- This piece hinges a powered hand module beside the wearer's wrist, and carries the thumb's module.
- Datum: the underside of the leaf that pushes the hand module, on the hand's middle line; x to the fingers, y to the little finger, z up.
- Hinge axis: along y at x 30, z −29. A fixed lug, radius 7 and 7.5 mm thick, lies from y −38.2 to −30.7. A 7 mm bush, 11.4 mm long under its 11 mm flange, runs through it, held by an M4 screw in a 4 mm long insert. The lug's arm needs room from 112° to 177° round the axis, counted up from x.
- Hand module: a tenon 10 long, 6 wide and 8.8 mm high, pointing back from x 55, centred on y −20.6, z −9.8; M2 cross screw at x 50.
- Thumb base: a toothed face, 15 mm across, at (21.5, −39.5, −49.5), its axis level and turned 12° from x. M4 screw from behind; 60° of setting in 20° steps, with end stops.
- Load: 75 N along x on the hand module, at y −10.4, z 0.
- 100 a year.

Three interfaces at three heights and angles decide the process: a sintered PA12 piece joins them directly, and only the hinge's 7 mm bore is reamed, through the outer cheek and 1 mm into the inner one, where the bush's end sits.

The lug is held in a fork. One cheek alone would twist, as the push acts 24 mm to the side of the lug. The inner cheek is 5.1 mm thick, because it holds the insert and seats the bush's end; the outer one is 2.5 mm. I cut the slot between them along the whole swing of the lug's arm.

The body at the tenon is 9.6 × 12.4 mm, which leaves 1.65 mm round the socket. Here the push acts 10.2 mm to the side, as the fork takes its twist, and the hinge force 19.2 mm below. The two bending stresses are about 5 and 8 MPa, and the direct stress 1 MPa, together 14 against 48.

For the thumb, 18 radial teeth give the 20° steps and hold by shape, so the screw needn't clamp hard. A nose beside the teeth ends the swing both ways.

The part in CadQuery (millimetres):

```python
"""Stay. A fork on the wrist's axis, a socket for the hand module's tenon, and the toothed boss that the thumb is clamped to."""

from math import cos, radians, sin, tan
import cadquery as cq

INSERT_WALL = 1.0  # a heat-set insert's hole is this much over its thread
HINGE_PLAY = 0.2
HINGE_SCREW = 4
FRONT_LUG, LID_LUG = 7, 3.8  # two lugs of another hinge, which uses the same bush: they set its length
LONG_BARREL = FRONT_LUG + LID_LUG + 3 * HINGE_PLAY
BUSH = (7, 4.2, 11, 1)  # the eye that it runs in, its bore, flange across and thick
WRIST_AXIS, WRIST_LUG, WRIST_LUG_R = (30, -29), 7.5, 7
FORK_Y, FORK_R, FORK_BRIDGE = (-40.9, -30.5, -25.4), 10.2, (-140, 75)  # its outside and its inner cheek; the bridge round the lug
LUG_SWING = (112, 177)  # the directions of the lug's arm from the fork, at the ends of the wrist's range
STAY_FRONT, STAY_Y, STAY_Z, STAY_W, STAY_H = 55, -20.6, -9.8, 9.6, 12.4
TENON, TENON_PLAY, STAY_SCREW_X = (10, 6, 8.8), 0.15, 50  # the hand module's, in the stay's front: long, wide, high
STAY_ARM = [(33, -38, -25.6, -31, -20), (37, -35, -23.6, -30, -12), (41, -29.4, -18.8, -25, -5.6), (46, -25.4, -15.8, -16, -3.6)]
THUMB_MOUNT = cq.Location((21.5, -39.5, -49.5), (0, 0, 1), 12) * cq.Location((0, 0, 0), (0, 1, 0), 90)
MOUNT_R = 7.5
MOUNT_BOSS = 7.5
MOUNT_SEAT = 5
MOUNT_SCREW = 4
MOUNT_NOSE, MOUNT_NOSE_H = (-50, -30), 1.8  # the nose that ends the swing: from and to, height
TEETH, TOOTH_FLANK, TOOTH_TIP, TOOTH_BORE, MOUNT_LIFT = 18, 30, 0.6, 8.6, 1.4  # two turns of the screw free them
MOUNT_WEB, MOUNT_WEB_Y = [(14.6, -46), (22, -46), (31, -38), (27, -30), (23, -31), (14.6, -38)], (-44.5, -34.4)  # from the stay's fork to its toothed boss

(x, z), (outer, cheek, inner), (length, wide, high) = WRIST_AXIS, FORK_Y, TENON
room = WRIST_LUG_R + 0.4


def wrist(y):
    """A workplane across the wrist's axis; it looks along -y."""
    return cq.Workplane("XZ", origin=(x, y, z))


def mount(offset):
    """A workplane across the thumb mount's axis."""
    return cq.Workplane(cq.Plane(THUMB_MOUNT)).workplane(offset=offset)


def polar(r, angle):
    return r * cos(radians(angle)), r * sin(radians(angle))


def sector(plane, r0, r1, a0, a1):
    middle = (a0 + a1) / 2
    return (
        plane.moveTo(*polar(r0, a0))
        .threePointArc(polar(r0, middle), polar(r0, a1))
        .lineTo(*polar(r1, a1))
        .threePointArc(polar(r1, middle), polar(r1, a0))
        .close()
    )


def lofted(rows, corner):
    """An arm along x through sections of (x, outer y, inner y, bottom, top)."""
    sections = []
    for along_x, y0, y1, bottom, top in rows:
        centre = (along_x, (y0 + y1) / 2, (bottom + top) / 2)
        section = cq.Workplane("YZ", origin=centre).rect(y1 - y0, top - bottom).val()
        sections.append(section.fillet2D(corner, section.Vertices()))
    return cq.Workplane(obj=cq.Solid.makeLoft(sections))


def face_teeth(body):
    """Cuts a ring of radial teeth in the mount's face; their flanks meet on the axis, in the middle plane."""
    half = tan(radians(180 / TEETH))
    deep = half / 2 / tan(radians(TOOTH_FLANK))
    gap = cq.Solid.makeLoft(
        [
            cq.Wire.makePolygon([(r, 0, -deep * r), (r, half * r, deep * r), (r, -half * r, deep * r)], close=True)
            for r in (TOOTH_BORE / 2 - 0.2, MOUNT_R + 0.05)
        ],
        True,
    )
    gaps = [gap.moved(THUMB_MOUNT * cq.Location((0, 0, 0), (0, 0, 1), k * 360 / TEETH)) for k in range(TEETH)]
    return body.cut(mount(-TOOTH_TIP).circle(TOOTH_BORE / 2).extrude(2 * TOOTH_TIP)).cut(cq.Workplane().newObject(gaps))


# the arm, the fork and the web
part = lofted(
    [(along_x, STAY_Y - STAY_W / 2, STAY_Y + STAY_W / 2, STAY_Z - STAY_H / 2, STAY_Z + STAY_H / 2) for along_x in (STAY_ARM[-1][0], STAY_FRONT)], 1.5
)
part = (
    part.union(lofted(STAY_ARM, 1.5))
    .union(wrist(outer).circle(WRIST_LUG_R).extrude(outer - inner))
    .union(sector(wrist(outer), 1, FORK_R, *FORK_BRIDGE).extrude(outer - inner))
    .union(cq.Workplane("XZ", origin=(0, MOUNT_WEB_Y[0], 0)).polyline(MOUNT_WEB).close().extrude(MOUNT_WEB_Y[0] - MOUNT_WEB_Y[1]))
    .cut(wrist(outer).circle(WRIST_LUG_R + 0.5).extrude(5))
)

# the toothed boss and its nose
part = part.cut(mount(-TOOTH_TIP - 0.6).circle(MOUNT_R + MOUNT_NOSE_H + 0.5).extrude(20))
part = part.union(mount(-MOUNT_BOSS).circle(MOUNT_R).extrude(MOUNT_BOSS + TOOTH_TIP))
part = face_teeth(part)
part = (
    part.union(sector(mount(-MOUNT_SEAT), MOUNT_R - 1, MOUNT_R + MOUNT_NOSE_H, *MOUNT_NOSE).extrude(MOUNT_SEAT - 1.5))
    .union(sector(mount(-MOUNT_SEAT), MOUNT_R + 0.4, MOUNT_R + MOUNT_NOSE_H, *MOUNT_NOSE).extrude(MOUNT_SEAT + MOUNT_LIFT + 1.5))
    .cut(mount(0).circle((MOUNT_SCREW + 0.3) / 2).extrude(-MOUNT_BOSS))
    .cut(mount(-MOUNT_SEAT).circle(9.6 / 2).extrude(-6))
)

# the lug and the swing of its arm
lug_room = WRIST_LUG + 2 * HINGE_PLAY
swing = wrist(cheek).circle(room).extrude(lug_room)
for angle in LUG_SWING:
    swing = swing.union(wrist(cheek).transformed(rotate=(0, 0, angle)).center(10, 0).rect(20, 2 * room - 0.6).extrude(lug_room))
part = part.cut(swing)

# the bush, the insert, the tenon's socket and its screw
part = (
    part.cut(wrist(outer).circle(BUSH[0] / 2).extrude(-LONG_BARREL))
    .cut(wrist(cheek).circle((HINGE_SCREW + INSERT_WALL) / 2).extrude(cheek - inner))
    .cut(
        cq.Workplane("XY", origin=(STAY_FRONT - length - 0.5, STAY_Y, STAY_Z)).box(
            length + 1.5, wide + 2 * TENON_PLAY, high + 2 * TENON_PLAY, centered=(False, True, True)
        )
    )
    .cut(cq.Workplane("XZ", origin=(STAY_SCREW_X, STAY_Y - STAY_W / 2, STAY_Z)).circle(2.2 / 2).extrude(-STAY_W))
)

result = part
```
